Air and dust pass from a robot vacuum's brush housing into a removable bin. The joint between them must not leak at 1,200 Pa.

- Datum: the middle of the housing's duct, on its flat rear face.
- Both openings are 104 x 13 mm with 3 mm corners, and face each other.
- The two faces are parallel and 2.6 mm apart with the bin latched.
- The bin slides in square to the faces and comes out at every emptying. The seal must stay on the housing.
- Household dust, room temperature.
- 200,000 needed a year.

Because the bin arrives square to the face, a flat compressible ring is enough; nothing rubs along it. I cut it from 4 mm sheet of soft closed-cell foam with a steel-rule die; open cells would let air through. In the 2.6 mm gap it is squeezed by 1.4 mm, or 35 %, which leaves some spring for uneven faces.

The opening repeats the duct's 104 x 13 mm and 3 mm corners, so no edge stands in the air to catch fluff. The ring is 5.5 mm wide all round, making it 115 x 24 mm outside. That gives glue a continuous strip on the housing and allows a little misalignment of the bin. The outer corners have an 8.5 mm radius, so the width stays 5.5 mm round the bend.

The model, in CadQuery:

```python
"""Duct seal."""

import cadquery as cq

DUCT = (-46, 58, 34, 47)  # the opening into the bin (x, x, z, z)


def centred(length, width, height, corner):
    return cq.Workplane("XY").rect(length, width).extrude(height).edges("|Z").fillet(corner)


x0, x1, z0, z1 = DUCT

# this ring is die-cut, so its walls don't lean
part = centred(x1 - x0 + 11, z1 - z0 + 11, 4, 8.5).cut(centred(x1 - x0, z1 - z0, 4, 3))

result = part
```
